- Goes into a stator slot after winding. It keeps the wire from reaching the slot's open mouth, and keeps the two coils in the slot apart; they belong to different phases at 220 V.
- Datum: motor axis and the slot's centreline. The neighbouring teeth lie 15° to each side.
- Slot: 64 long, mouth 3.2 wide. The backs of the tooth shoes lie 38.3 from the axis, measured along each tooth, and carry a lining to 38.58. The lining stops 8.4 from the tooth's centreline, just short of the mouth.
- The lined bottom lies at radius 54.9 on the centreline.
- A lane about 3 mm wide is free between the coils. Their innermost turns start 39.5 from the axis, measured along each tooth, which leaves 0.92 above the lining.
- Live copper keeps 3 mm from the steel along surfaces, also at the slot's ends.
- 120,000 a year, twelve per motor; resin dip, 130 °C.

The section is the same all along, so this is a PPS-GF40 profile sawn to length; no mould is needed for each piece.

It is T-shaped. Two wings, 0.8 thick, follow the shoe backs at 15° each and span 9 mm. They lap the lining by 2.5 mm on both sides, so no turn can slip past its edge to the mouth. They sit 0.05 clear of the lining, to slide in from the end.

The blade between the coils is 1 mm thick, which leaves about 1 mm on each side in the 3 mm lane. It reaches radius 54.4 and stops 0.5 short of the lined bottom.

At 70 mm the closer stands 3 mm out of each end of the slot, which carries the surface path past the last sheet.

CAD program (build123d, mm):

```python
"""Slot closer."""

import math
from build123d import *

SHEET = 0.5
SHEETS = 128
STACK = SHEET * SHEETS
TEETH = 12
SHOE_BACK = 38.3
SLOT_BOTTOM = 53.3
LINER_T = 0.25
LINER_GAP = 0.03
LINING = LINER_GAP + LINER_T
CLOSER_T, CLOSER_EDGE, CLOSER_BLADE, CLOSER_PLAY, CLOSER_OUT = 0.8, 5.9, 1, 0.05, 3


def polar(r, angle):
    return r * math.cos(math.radians(angle)), r * math.sin(math.radians(angle))


def turned_by(point, angle):
    c, s = polar(1, angle)
    return point[0] * c - point[1] * s, point[0] * s + point[1] * c


HALF_PITCH = 180 / TEETH


def lean(depth, angle):
    return abs(depth) * math.tan(math.radians(angle))


def closer_sketch():
    """Two wings shut the slot's mouth and lap the liner's lips; the blade between them parts the two phases."""
    low, half = SHOE_BACK + LINING + CLOSER_PLAY, CLOSER_BLADE / 2
    slant = math.cos(math.radians(HALF_PITCH))
    wing = [turned_by((x, CLOSER_EDGE), -HALF_PITCH) for x in (low, low + CLOSER_T)]
    side = [*wing, ((low + CLOSER_T) / slant - lean(half, HALF_PITCH), -half), ((SLOT_BOTTOM - LINING) / slant - half, -half)]
    with BuildSketch() as s:
        Polygon((low / slant, 0), *side, *[(x, -y) for x, y in reversed(side)], align=None)
    return s.sketch


CLOSER_L = STACK + 2 * CLOSER_OUT
sketch = closer_sketch()
thickness = CLOSER_L

with BuildPart() as p:
    extrude(sketch, amount=thickness, dir=(0, 0, 1))

result = p.part
```
